The link between a welding robot's shoulder and elbow carries everything beyond it. Height z runs from the shoulder axis, and y from the robot's centre plane.

- Shoulder reducer: face at y −232, pilot 280 mm, 24 M12 on 303 mm.
- Elbow reducer: axis at z 1,150, seat at y −150, pilot 222 mm, 12 M16 on 184 mm, screwed from the outer side.
- Gas spring: 45 mm pin at z 720, face at y −318, nominal thrust 23 kN. Its cylinder, 100 mm across and centred at y −358, swings past the shoulder's outer face.
- Cable rail: M10 at z 820 and 960, ±30 mm fore and aft, faces at y −292.
- Two 36 mm stop pins: at z 112, 172 mm behind the axis, face y −232; and 188 mm below the elbow axis, face y −145.

Drive torque peaks at 12.1 kN m at the shoulder and 9.3 kN m at the elbow. The shop floor is splashed. 1,500 a year.

The link bends fore and aft with every move and twists, as the load hangs to one side of it. A closed box suits both. At z 700 it is 236 mm deep fore and aft and 128 mm wide, with 14 mm walls.

I choose ductile iron, sand cast round a core. It is more than twice as stiff as aluminium in the same section, and threads in it take full bolt torque. A weldment would need many seams round the two round ends.

Two 84 mm openings on the inner side hold the core and let the sand out; lids close them. They lie on the middle of the wall, where fore-and-aft bending stresses it least. Bosses inside the walls back up the spring pin and the elbow's stop pin.

The flat part just above the shoulder works hardest, at an estimated 70 MPa under the held load. That is to be confirmed by strain gauge. Reducer seats, pin bores and rail pads are milled after casting.

The shoulder's outer face is cast with a crown. Left raw, it would reach y −306, only 2 mm from the spring's cylinder, and a sand casting can stand about that much proud. So its middle is milled flat at y −302: this leaves a gap of 6 mm and a floor at least 18 mm thick. The flat comes out 92 mm across, or 138 mm on a casting that stands 2 mm proud, so the cutter sweeps 150 mm.

The model, in CadQuery:

```python
"""Lower arm."""

import math

import cadquery as cq

X, Y, Z = cq.Vector(1, 0, 0), cq.Vector(0, 1, 0), cq.Vector(0, 0, 1)


def plane(at, way):
    """A work plane through a point, looking along way."""
    return cq.Plane(origin=at, xDir=Y if abs(way.x) > 0.9 else X, normal=way)


def circle(at, d, count):
    """Points on a bolt circle about Y, at even angles that straddle the axes."""
    angles = [math.radians((k + 0.5) * 360 / count) for k in range(count)]
    return [at + cq.Vector(d / 2 * math.cos(a), 0, d / 2 * math.sin(a)) for a in angles]


def leaning(radius, angle, y=0):
    """A point about a horizontal joint, leaning forward from upright."""
    return cq.Vector(radius * math.sin(math.radians(angle)), y, radius * math.cos(math.radians(angle)))


PITCH = {5: 0.8, 6: 1, 10: 1.5, 12: 1.75}
ARM_LENGTH = 1150
STOCK, DRAFT = 4, 2  # on castings
PILOT = 5
L_FACE = -160
L_FLANGE = L_FACE - 37 - 35
PIN_RISE = 720
PIN_FACE = -318
PIN = 45
L_DOG, U_DOG = leaning(205, -57, L_FLANGE), leaning(188, 180)
STOP_FOOT = 36
STOP_DEEP = 38
ARM_TOP = cq.Vector(0, 0, ARM_LENGTH)
U_FACE = -150
ARM_OUTER = -262
CUP_FLOOR = -185
CORE_HOLES = [cq.Vector(0, -152, 480), cq.Vector(0, -146, 820)]  # on the arm's inner side
POSTS, POST_FACE = (820, 960), -292
FRONT_PADS = [(300, -246, 148), (440, -223, 140)]  # on the arm's front, for its rating plates: height, side, top
FRONT_RIB = (-204, -180, 690, 1060, 130)  # on the arm's front, under the elbow: its sides, its ends, its top
LID_CIRCLE = 104
CAP_SEAT = ARM_TOP + Y * (ARM_OUTER + 8)
FULLNESS = 3.6  # of the arm's sections: 2 an ellipse, 6 nearly square


def section(z, y0, y1, half, slope):
    """The outline across the arm at z: y0 to y1 wide in the middle, half to either side. Both halves lean in by slope, the draft."""
    y, wide, edges = (y0 + y1) / 2, (y1 - y0) / 2, []
    inward = min(slope * half, 0.6 * wide)
    turns = [k * math.pi / 400 for k in range(401)]
    rise = [abs(math.sin(t)) ** (2 / FULLNESS) if 0 < k < 400 else 0 for k, t in enumerate(turns)]
    for high in (-half, half):
        fine = [
            cq.Vector(high * r, y + (wide - inward * r) * math.copysign(abs(math.cos(t)) ** (2 / FULLNESS), math.cos(t)), z)
            for t, r in zip(turns, rise)
        ]
        run = [0]
        for a, b in zip(fine, fine[1:]):
            run.append(run[-1] + (b - a).Length)
        points = [fine[0]]
        for k in range(1, 12):
            s = run[-1] * k / 12
            i = max(j for j, length in enumerate(run) if length <= s)
            points.append(fine[i] + (fine[i + 1] - fine[i]) * ((s - run[i]) / (run[i + 1] - run[i])))
        points.append(fine[-1])
        ways = [cq.Vector(way * high, -inward, 0).normalized() * (run[-1] / 12) for way in (1, -1)]
        edges.append(cq.Edge.makeSpline(points, tangents=ways, parameters=list(range(13)), scale=False))
    return cq.Wire.assembleEdges(edges)


def even(rows):
    """Rows at even steps, on curves that pass through the given ones and never overshoot them: a loft through uneven sections bulges."""
    steps = [math.hypot(b[0] - a[0], max(abs(v - u) for u, v in zip(a[1:], b[1:]))) for a, b in zip(rows, rows[1:])]
    rates = [[(v - u) / h for u, v in zip(a, b)] for a, b, h in zip(rows, rows[1:], steps)]
    slopes = [
        rates[0],
        *([2 * p * q / (p + q) if p * q > 0 else 0 for p, q in zip(a, b)] for a, b in zip(rates, rates[1:])),
        rates[-1],
    ]
    out, count = [], min(max(round(sum(steps) / 15), 20), 40)
    for i in range(count):
        s, k = i * sum(steps) / (count - 1), 0
        while k < len(steps) - 1 and s > steps[k]:
            s, k = s - steps[k], k + 1
        t, h = s / steps[k], steps[k]
        out.append([
            (1 + 2 * t) * (1 - t) ** 2 * a + t * (1 - t) ** 2 * h * p + t * t * (3 - 2 * t) * b + t * t * (t - 1) * h * q
            for a, b, p, q in zip(rows[k], rows[k + 1], slopes[k], slopes[k + 1])
        ])
    return out


def body(rows):
    """A smooth solid along Z through rows (z, y0, y1, half)."""
    rows = even(rows)
    near = [(rows[max(k - 1, 0)], rows[min(k + 1, len(rows) - 1)]) for k in range(len(rows))]
    steep = [min(math.hypot(1, max(abs(b[1] - a[1]), abs(b[2] - a[2])) / (b[0] - a[0])), 4) for a, b in near]
    wires = [section(*r, math.tan(math.radians(DRAFT)) * s) for r, s in zip(rows, steep)]
    return cq.Workplane(obj=cq.Solid.makeLoft(wires))


def outline(work, points):
    """Draws a closed outline through (u, v) points; a third number rounds that corner."""
    spots, turns = [cq.Vector(p[0], p[1], 0) for p in points], []
    for k, (point, spot) in enumerate(zip(points, spots)):
        if len(point) < 3:
            turns.append([spot])
            continue
        back = (spots[k - 1] - spot).normalized()
        on = (spots[(k + 1) % len(spots)] - spot).normalized()
        half = back.getAngle(on) / 2
        reach = point[2] / math.tan(half)
        middle = spot + (back + on).normalized() * (point[2] / math.sin(half) - point[2])
        turns.append([spot + back * reach, middle, spot + on * reach])
    pen = turns[0][0]
    work = work.moveTo(pen.x, pen.y)
    for turn in turns:
        if (turn[0] - pen).Length > 1e-6:
            work = work.lineTo(turn[0].x, turn[0].y)
        if len(turn) > 1:
            work = work.threePointArc((turn[1].x, turn[1].y), (turn[2].x, turn[2].y))
        pen = turn[-1]
    return work.close()


def oblong(u0, u1, v0, v1, *corner):
    return [(u0, v0, *corner), (u1, v0, *corner), (u1, v1, *corner), (u0, v1, *corner)]


def rod(at, way, d, long):
    return cq.Workplane(plane(at, way)).circle(d / 2).extrude(long)


def spin(points, at=cq.Vector(0, 0, 0), way=Y):
    """Sketches (radius, height) points and revolves them about way."""
    work = cq.Workplane(cq.Plane(origin=at, xDir=X, normal=X.cross(way)))
    return outline(work, points).revolve(360, (0, 0), (0, 1))


def lean(high):
    return high * math.tan(math.radians(DRAFT))


def boss(top, way, d, high, edge=4):
    """A cast boss from its top down: drafted, crowned and rounded."""
    return spin([(0, -high), (d / 2 + lean(high), -high + lean(d / 2)), (d / 2, 0, edge), (0, lean(d / 2))], top, way)


def mound(points, face, high, edge):
    """A cast block that rises from the parting: drafted, with its top edges rounded."""
    foot = outline(cq.Workplane("XY"), points).val()
    top = foot.offset2D(-lean(high), "intersection")[0].moved(cq.Location(cq.Vector(0, 0, high)))
    block = cq.Workplane(obj=cq.Solid.makeLoft([foot, top])).faces(">Z").edges().fillet(edge)
    return cq.Workplane(obj=block.val().moved(face.location))


def facing(at, way, d, high=10, inner=0):
    """A round machined face: what stands up to high above it is taken off."""
    work = cq.Workplane(plane(at, way)).circle(d / 2)
    if inner:
        work = work.circle(inner / 2)
    return work.extrude(high)


def bore(at, way, d, depth, lead=0.8):
    """A bore from its mouth down. With a lead-in chamfer it is a fit."""
    mouth = [(d / 2, -lead), (d / 2 + lead, 0)] if lead else [(d / 2, 0)]
    return spin([(0, -depth), (d / 2, -depth), *mouth, (0, 0)], at, way)


def flat(at, way, long, wide, high=10, corner=10):
    """A rectangular face, slot or pocket, given by the middle of its floor."""
    return outline(cq.Workplane(plane(at, way)), oblong(-long / 2, long / 2, -wide / 2, wide / 2, corner)).extrude(high)


def drilled(points, way, d, depth):
    """Holes from their mouths down."""
    tool = spin([(0, 0), (d / 2, 0), (d / 2, -depth), (0, -depth - d / 2 * math.tan(math.radians(20)))], way=way).val()
    return cq.Compound.makeCompound([tool.translate(p) for p in points])


def tapped(points, way, size, depth):
    """Threaded holes from their mouths down, with the drill under the tap."""
    pilot, deep = round(size - PITCH[size] + 0.01, 1), depth + 2 * PITCH[size]
    point = pilot / 2 * math.tan(math.radians(20))
    profile = [(0, 0), (size / 2, 0), (size / 2, -depth), (pilot / 2, -depth), (pilot / 2, -deep), (0, -deep - point)]
    tool = spin(profile, way=way).val()
    return cq.Compound.makeCompound([tool.translate(p) for p in points])


def zero_notch(centre, out, root):
    """A notch from root outward in a joint's rim. Each joint has one on either side, and with the axis at zero a 6 mm gauge blade enters both"""
    return flat(centre + out * (root + 9) - Y * 3, Y, 18, 6, 4, 2.75)


ARM_ROWS = [(60, -290, -240, 150), (150, -294, -236, 146), (245, -293, -232, 138), (330, -291, -186, 132), (440, -288, -158, 126), (700, -280, -152, 118), (940, -268, -152, 112), (1020, -260, -154, 110), (1110, -250, -158, 108)]
ARM_ROOM = [(205, -278, -250, 120), (260, -279, -244, 122), (340, -277, -198, 117), (445, -274, -172, 112), (700, -266, -166, 104), (880, -257, -166, 99), (1000, -247, -168, 95)]


def lower_arm_skin():
    skin = (
        body(ARM_ROWS)
        .union(spin([(0, -306), (150, -293, 30), (173, -270, 20), (173, L_FLANGE + STOCK + 1), (0, L_FLANGE + STOCK + 1)]))
        .union(spin([(0, ARM_OUTER - 20), (131, ARM_OUTER - 3, 6), (136, U_FACE + PILOT + STOCK), (0, U_FACE + PILOT + STOCK)], ARM_TOP))
        .union(spin([(0, 255), (70, 257), (62, 284), (45, 296, 12), (43, -PIN_FACE + 2), (0, -PIN_FACE + 5)], Z * PIN_RISE, -Y))
    )
    for z in POSTS:  # pads for the cable rail
        for way in (X, -X):
            skin = skin.union(mound(oblong(POST_FACE - STOCK, -258, -18, 18, 6), plane(Z * z, way), 46, 3))
    for z, y, top in FRONT_PADS:
        skin = skin.union(mound(oblong(y - 24, y + 24, -36, 36, 8), plane(Z * z, X), top, 4))
    skin = skin.union(mound(oblong(*FRONT_RIB[:4], 10), plane(X * 60, X), FRONT_RIB[4] - 60, 5))
    for p in CORE_HOLES:
        skin = skin.union(boss(p + Y * 3, Y, 124, 26))
    return (
        skin.union(boss(L_DOG + Y * STOCK, Y, 76, 52))
        .union(mound(oblong(L_FLANGE - 52, L_FLANGE + 9, -L_DOG.z - 44, 44 - L_DOG.z, 3), plane(X * (L_DOG.x + 90), -X), 94, 2))
        .union(boss(ARM_TOP + U_DOG + Y * (U_FACE + PILOT + 3), Y, 68, 24))
    )


def lower_arm_cores():
    core = (
        body(ARM_ROOM)
        .cut(boss(cq.Vector(0, -250, PIN_RISE), Y, 70, 40, 8))
        .cut(boss(ARM_TOP + U_DOG - Y * 192, -Y, 62, 38, 8))
    )
    for p in CORE_HOLES:
        core = core.union(rod(p - Y * 45, Y, 84, 110))
    return (
        core.union(spin([(0, -284), (135, -273, 5), (136, L_FLANGE + STOCK), (170, L_FLANGE + STOCK), (170, -180), (0, -180)]))
        .union(rod(ARM_TOP + Y * (U_FACE + PILOT + 3), Y, 276, 50))
        .union(spin([(0, -320), (110, -319), (108, CUP_FLOOR - STOCK, 3), (0, CUP_FLOOR - STOCK)], ARM_TOP))
    )


ELBOW_RIM = ARM_TOP + Y * (U_FACE + PILOT)
PIN_SEAT = cq.Vector(0, PIN_FACE, PIN_RISE)

SHOULDER_END_CUTS = [
    facing(Y * L_FLANGE, Y, 352, 12),  # reducer face
    bore(Y * L_FLANGE, Y, 280, 40),  # reducer pilot
    tapped(circle(Y * L_FLANGE, 303, 24), Y, 12, 24),  # reducer bolts
    facing(L_DOG, Y, 210),  # buffer seat
    bore(L_DOG, Y, STOP_FOOT, STOP_DEEP + 1),  # stop pin seat
    zero_notch(Y * L_FLANGE, X, 162),
    *[facing(p, Y, 130) for p in CORE_HOLES],  # lid seats
    tapped([p for at in CORE_HOLES for p in circle(at, LID_CIRCLE, 4)], Y, 6, 12),  # lid screws
]
ELBOW_END_CUTS = [
    facing(ELBOW_RIM, Y, 280),  # carrier rim
    bore(ELBOW_RIM, Y, 222, PILOT),  # carrier pilot
    drilled(circle(ARM_TOP + Y * U_FACE, 184, 12), Y, 17.5, U_FACE - CUP_FLOOR + 1),  # carrier bolts
    facing(ELBOW_RIM + U_DOG, Y, 76),  # buffer seat
    bore(ELBOW_RIM + U_DOG, Y, STOP_FOOT, STOP_DEEP + 1),  # stop pin seat
    zero_notch(ELBOW_RIM, -X, 125),
]
ARM_OUTER_CUTS = [
    facing(Y * -302, -Y, 150),  # takes the crown off, 6 mm clear of the gas spring's cylinder
    facing(ARM_TOP + Y * ARM_OUTER, -Y, 266),  # cup rim
    bore(ARM_TOP + Y * ARM_OUTER, -Y, 246, 8, 0),  # cap seat
    facing(ARM_TOP + Y * CUP_FLOOR, -Y, 211, 6, 150),  # bolt seats
    tapped(circle(CAP_SEAT, 232, 4), -Y, 5, 12),  # cap screws
    facing(PIN_SEAT, -Y, 96),  # pin face
    bore(PIN_SEAT, -Y, PIN, 56),  # pin bore
    *[flat(cq.Vector(0, POST_FACE, z), -Y, 104, 40, 6) for z in POSTS],  # rail pads
    tapped([cq.Vector(x, POST_FACE, z) for z in POSTS for x in (-30, 30)], -Y, 10, 17),  # rail bolts
]

arm = lower_arm_skin().cut(lower_arm_cores())
for tool in ARM_OUTER_CUTS + SHOULDER_END_CUTS + ELBOW_END_CUTS:
    arm = arm.cut(tool)

result = arm
```
